Fix a finger's rotary sensor to the back of a finger-tracking glove, so that it can be pushed out for repair. From the sensor's mounting face on its shaft axis (x to the wrist, y off the hand, z to the spool), it has two wafers 16.9 mm across and 1.2 thick, backs at z = -3.2 and -9.5, with a 16.2 can between; their 15 wide tongues reach x = 12.5. Behind the rear wafer the can's four folded tabs stand 0.4 proud, out to radius 8, at 70°, 110°, 250° and 290° from x. In front sit a dish of radius 10.9 at z = 0, widening at 45° from z = 1, with a groove 2.4 deep in its back between radii 6.7 and 9.85, and a cover of radius 16.5 from z = 4 to 16. The fabric lies at y = -17. The index finger's 0.8 string leaves the cover at (-17, 0, 9) and must run forward from about (-17, -12, -11). Expect 4 N of string pull and 400 N mm about the axis; 50 a year.

The sensor has to come out by hand yet sit firmly, so it snaps into a ring. The 17.1 mm bore leaves the wafers 0.1 a side, and one jaw catches the rear wafer. A 0.5 split lets the ring spring. I print it in PLA standing on the ring's back, so that it bends along its layers.

The tongues lie in a notch 15.4 wide, which keeps the sensor from turning under the 400 N mm. The split lies away from it, over the shoulder, so that this torque doesn't prise the ring open. A cradle under the wafers reaches 2 mm into the dish's groove, so the string's pull goes into a seat about 11 long and not into the jaw.

The base is 39 by 23 for glue, and is scooped out 0.5 clear of the cover. A 2.4 duct with a round elbow and lip turns the index string forward. Every holder has it, so one print serves all fingers. There is also an oval tunnel in the nose and a slit wire channel at the rear.

The part in FreeCAD (millimetres):

```python
"""Holder."""

import math

import FreeCAD as App
import Part
from FreeCAD import Vector

LEAD_IN = 0.4
POT_D = 16.9
POT_CAN_D = 16.2
POT_DEPTH = 9.5
WAFER_T = 1.2
TONGUE_W = 15
DISH_BACK_R = 10.9
COVER_R = 16.5
COVER_BACK = 4
HOLDER_BACK, RING_FRONT, BASE_FRONT = -13.9, -5.5, 9.1
RING_R, RING_BORE, AXIS_HEIGHT = 11.3, 17.1, 17
BASE_NOSE, BASE_TAIL, BASE_TOP, BASE_ROUND = -17, 22, -9.5, 3
SHOULDER, STEP_X = (-10, -5), 16
TUNNEL_AT, TUNNEL = (-13.3, -14.4), (4.6, 2.2)
CHANNEL_TIP, CHANNEL_WALL, CHANNEL_SLIT, WIRE_NOTCH = 10, 1.2, 1.2, (-10.9, -7.5)
NUB_ANGLES, NUB_D = (70, 110), 2
LEDGE, LEDGE_ANGLE, LEDGE_ARC = 0.6, 150, 80
CRADLE_X = (-7, 5)
CRADLE_TOP = -5.8
CRADLE_T = 1.2
CRADLE_END = 2
JAW_GRIP, JAW_ANGLE, JAW_ARC, JAW_BACK, JAW_LAND, JAW_LEAD = 0.04, 70, 35, 0.45, 0.7, 1.2
RING_SPLIT, SPLIT_ANGLE = 0.5, 205
DUCT_AT, DUCT_ROLL = (BASE_NOSE, -11.7, -10.8), 62  # its mouth, and how far it is rolled from y toward the spool
DUCT_D, DUCT_LIP, DUCT_ELBOW, DUCT_ARC, DUCT_LEAD = 2.4, 0.8, 2.4, 100, 8
SCOOP_PLAY, SCOOP_OPEN, TONGUE_PLAY = 0.5, 12, 0.2
O, X, Z = Vector(0, 0, 0), Vector(1, 0, 0), Vector(0, 0, 1)
DUCT = App.Placement(Vector(*DUCT_AT), App.Rotation(X, DUCT_ROLL))  # in the holder: x into the nose, and the elbow turns toward y
ELBOW = DUCT * App.Placement(Vector(DUCT_LIP, DUCT_ELBOW, 0), App.Rotation())


def turned(points, angle=0, arc=360):
    """Revolve a profile of (radius, z) points about z, from angle on."""
    corners = [Vector(r, 0, z) for r, z in points]
    solid = Part.Face(Part.makePolygon(corners + corners[:1])).revolve(O, Z, arc)
    solid.rotate(O, Z, angle)
    return solid


bottom, bore, scoop = -AXIS_HEIGHT, RING_BORE / 2, COVER_R + SCOOP_PLAY
floor, roof, wall = bottom + CHANNEL_WALL, BASE_TOP - CHANNEL_WALL, BASE_TAIL - CHANNEL_WALL
wafer, lip, tip = POT_D / 2, POT_D / 2 + CRADLE_T, CRADLE_T / 4
length, ring_length = BASE_FRONT - HOLDER_BACK, RING_FRONT - HOLDER_BACK

base = Part.makeBox(BASE_TAIL - BASE_NOSE, BASE_TOP - bottom, length, Vector(BASE_NOSE, bottom, HOLDER_BACK))
base = base.makeFillet(BASE_ROUND, [
    e for e in base.Edges
    if e.BoundBox.ZLength > 1 and (e.CenterOfMass.x > 0 or e.CenterOfMass.y < BASE_TOP - 1)
])

# the ring on its pedestal
dx, dy = BASE_NOSE - SHOULDER[0], BASE_TOP - SHOULDER[1]
a = dx**2 + dy**2
b = SHOULDER[0] * dx + SHOULDER[1] * dy
c = SHOULDER[0]**2 + SHOULDER[1]**2 - RING_R**2
t = (-b + math.sqrt(b**2 - a * c)) / a  # where the shoulder's slope leaves the ring
outline = [Vector(x, y, HOLDER_BACK) for x, y in (
    (SHOULDER[0] + t * dx, SHOULDER[1] + t * dy),
    (BASE_NOSE, BASE_TOP),
    (STEP_X, BASE_TOP),
    (STEP_X, BASE_TOP + 1),
    (RING_R, -TONGUE_W / 2 - TONGUE_PLAY),
    (RING_R, 0),
)]
edges = [Part.LineSegment(p, q).toShape() for p, q in zip(outline, outline[1:])]
edges.append(Part.Arc(outline[-1], Vector(0, RING_R, HOLDER_BACK), outline[0]).toShape())
ring = Part.Face(Part.Wire(edges)).extrude(Vector(0, 0, ring_length))
ring = ring.cut(Part.makeCylinder(bore, ring_length, Vector(0, 0, HOLDER_BACK)))
holder = base.fuse(ring).removeSplitter()
holder = holder.makeChamfer(LEAD_IN, [
    e for e in holder.Edges
    if isinstance(e.Curve, Part.Circle) and abs(e.Curve.Radius - bore) < 0.01
])

# room for the dish and the cover
holder = holder.cut(Part.makeBox(SCOOP_OPEN, 6, BASE_FRONT, Vector(-SCOOP_OPEN / 2, bottom - 3, COVER_BACK - 3 * SCOOP_PLAY)))
holder = holder.cut(turned([
    (0, -SCOOP_PLAY),
    (DISH_BACK_R + SCOOP_PLAY, -SCOOP_PLAY),
    (scoop, COVER_BACK - SCOOP_PLAY),
    (scoop, BASE_FRONT),
    (0, BASE_FRONT),
]))

# the cradle and its lip
cradle_h = CRADLE_TOP + lip + LEAD_IN
holder = holder.fuse(Part.makeBox(
    CRADLE_X[1] - CRADLE_X[0], cradle_h, POT_DEPTH + CRADLE_END,
    Vector(CRADLE_X[0], CRADLE_TOP - cradle_h, -POT_DEPTH),
)).removeSplitter()
holder = holder.cut(turned([
    (0, -POT_DEPTH),
    (wafer, -POT_DEPTH),
    (wafer, CRADLE_END - LEAD_IN),
    (wafer + tip, CRADLE_END),
    (0, CRADLE_END),
]))
holder = holder.cut(turned([
    (lip, -SCOOP_PLAY),
    (DISH_BACK_R + SCOOP_PLAY, -SCOOP_PLAY),
    (DISH_BACK_R + 2, CRADLE_END),
    (lip - tip, CRADLE_END),
    (lip, CRADLE_END - LEAD_IN),
]))

# The potentiometer's tongue lies in a notch and keeps it from turning; its back stops on the notch's floor, the nubs and the ledge.
holder = holder.cut(Part.makeBox(
    BASE_TAIL, TONGUE_W + 2 * TONGUE_PLAY, POT_DEPTH + CRADLE_END,
    Vector(0, -TONGUE_W / 2 - TONGUE_PLAY, -POT_DEPTH),
))
for angle in NUB_ANGLES:
    nub = Part.makeCylinder(NUB_D / 2, -POT_DEPTH - LEAD_IN - HOLDER_BACK, Vector(bore, 0, HOLDER_BACK))
    nub.rotate(O, Z, angle)
    holder = holder.fuse(nub)
holder = holder.removeSplitter()
holder = holder.fuse(turned([
    (bore + 0.2, -POT_DEPTH),
    (bore - LEDGE, -POT_DEPTH),
    (bore - LEDGE, -POT_DEPTH - LEAD_IN),
    (bore + 0.2, -POT_DEPTH - 2),
], LEDGE_ANGLE, LEDGE_ARC)).removeSplitter()

# the jaw, on the sprung half of the ring
edge, grip = -POT_DEPTH + WAFER_T, POT_CAN_D / 2 - JAW_GRIP
crest = edge + JAW_BACK + JAW_LAND
holder = holder.fuse(turned([
    (bore + 0.2, edge - JAW_BACK),
    (bore + 0.2, crest + JAW_LEAD),
    (bore, crest + JAW_LEAD),
    (grip, crest),
    (grip, edge + JAW_BACK),
    (wafer, edge),
], JAW_ANGLE, JAW_ARC)).removeSplitter()
split = Part.makeBox(RING_R + RING_SPLIT, RING_SPLIT, ring_length, Vector(0, -RING_SPLIT, HOLDER_BACK))
split.rotate(O, Z, SPLIT_ANGLE)
holder = holder.cut(split)

# the duct's lip, its elbow and its lead
throat, mouth = Vector(DUCT_LIP, DUCT_D / 2, 0), Vector(0, DUCT_D / 2 + DUCT_LIP, 0)
middle = Vector(DUCT_LIP * (1 - math.sqrt(0.5)), DUCT_D / 2 + DUCT_LIP * (1 - math.sqrt(0.5)), 0)
duct_lip = Part.Face(Part.Wire([
    Part.LineSegment(O, Vector(DUCT_LIP, 0, 0)).toShape(),
    Part.LineSegment(Vector(DUCT_LIP, 0, 0), throat).toShape(),
    Part.Arc(throat, middle, mouth).toShape(),
    Part.LineSegment(mouth, O).toShape(),
])).revolve(O, X, 360)
duct_lip.Placement = DUCT
holder = holder.cut(duct_lip)
duct_elbow = Part.Face(Part.Wire(Part.makeCircle(DUCT_D / 2, Vector(0, -DUCT_ELBOW, 0), X))).revolve(O, Z, DUCT_ARC)
duct_elbow.Placement = ELBOW
holder = holder.cut(duct_elbow)
duct_lead = Part.makeCylinder(DUCT_D / 2, DUCT_LEAD, Vector(0, -DUCT_ELBOW, 0), X)
duct_lead.Placement = ELBOW * App.Placement(O, App.Rotation(Z, DUCT_ARC))
holder = holder.cut(duct_lead)

# strap tunnel
tunnel = Part.Ellipse(Vector(TUNNEL_AT[0], TUNNEL_AT[1], HOLDER_BACK), TUNNEL[0] / 2, TUNNEL[1] / 2)
holder = holder.cut(Part.Face(Part.Wire(tunnel.toShape())).extrude(Vector(0, 0, length)))

# wire channel, with a slit along it and a notch where a lead can leave
corners = [Vector(x, y, HOLDER_BACK) for x, y in ((CHANNEL_TIP, floor), (wall, floor), (wall, roof), (STEP_X, roof))]
channel = Part.Face(Part.makePolygon(corners + corners[:1])).extrude(Vector(0, 0, length - CHANNEL_WALL))
channel = channel.makeFillet(BASE_ROUND - CHANNEL_WALL, [
    e for e in channel.Edges
    if e.BoundBox.ZLength > 1 and e.CenterOfMass.x > wall - 0.01
])
holder = holder.cut(channel)
holder = holder.cut(Part.makeBox(
    CHANNEL_SLIT, 2 * CHANNEL_WALL, length - CHANNEL_WALL,
    Vector(STEP_X, roof - 0.5, HOLDER_BACK),
))
notch_x, notch_y = 2 * BASE_ROUND - 1, BASE_ROUND + 1
holder = holder.cut(Part.makeBox(
    notch_x, notch_y, WIRE_NOTCH[1] - WIRE_NOTCH[0],
    Vector(BASE_TAIL - notch_x / 2, (floor + roof) / 2 - notch_y / 2, WIRE_NOTCH[0]),
))

result = holder.removeSplitter()
Part.show(result)
```
